On the rear shaft of each track, something must keep the drum's hub from wandering toward the outer bearing. The hub ends 40 mm from the bearing's face, and the shaft between them is a hexagon 17 mm across flats; the piece turns with the shaft, passes no torque and sees only light side thrust from the belt. Of the bearing, only the inner ring turns with the shaft, and that is 19.2 mm in outside diameter. Four are needed a year, for dry, dusty use.

With no torque to carry, a plain nylon sleeve will do. Printing it from PA12 powder forms the hexagonal bore directly, where a metal sleeve would need broaching for four pieces a year.

The length is 39.7 mm, which leaves 0.3 mm in the 40 mm gap. The sleeve therefore limits the hub's travel but isn't squeezed against the bearing, even if the print comes out slightly long.

The bore is 17.4 mm across flats, 0.4 mm over the shaft, so it slides on by hand. The outside is a 23 mm round, with about 1.5 mm of wall at the hexagon's corners and 2.8 mm at its flats.

Plain 23 mm ends would be too wide for the bearing. Once the hub had drifted through its 0.3 mm, the sleeve would reach 1.9 mm past the inner ring all round and could rub on the seal and outer ring, which stand still. The end is therefore stepped down to 18.8 mm diameter over its last 1 mm, and the other end likewise, so that the sleeve can go on either way round. That leaves six short lands at the flats, 0.7 mm thick, which bear on the inner ring alone.

The model, in CadQuery:

```python
"""Rear spacer."""

import math
import cadquery as cq

STEEL = 2  # chassis sheet, and the aluminium decks and shelves with it
PLAY = 0.3  # at each printed face that mustn't bear
HEX_PRINTED = 17.4
GEAR_W = 10
BAY = 100  # half the middle bay
SIDE_IN, SIDE_OUT = BAY + STEEL, 268  # a track module's inside faces
TRACK_X = 179
DRUM_HUB = 54
TRACK_GEAR_X = 244
BLOCK_T = 12


def hexagon(across_flats):
    return cq.Workplane("XY").polygon(6, across_flats / math.cos(math.pi / 6))


SPACER_D = 23
LAND_D, LAND = 18.8, 1  # each end is stepped down, to bear on the bearing's inner ring alone
PINION_BOSS = SIDE_OUT - BLOCK_T - TRACK_GEAR_X
DRUM_SPACER = TRACK_X - DRUM_HUB / 2 - GEAR_W - SIDE_IN - BLOCK_T - PLAY
REAR_SPACER = DRUM_SPACER + PINION_BOSS


def hex_spacer(length):
    lands = cq.Workplane("XY").circle(LAND_D / 2).extrude(length)
    body = cq.Workplane("XY").workplane(offset=LAND).circle(SPACER_D / 2).extrude(length - 2 * LAND)
    return lands.union(body).cut(hexagon(HEX_PRINTED).extrude(length))


result = hex_spacer(REAR_SPACER)
```
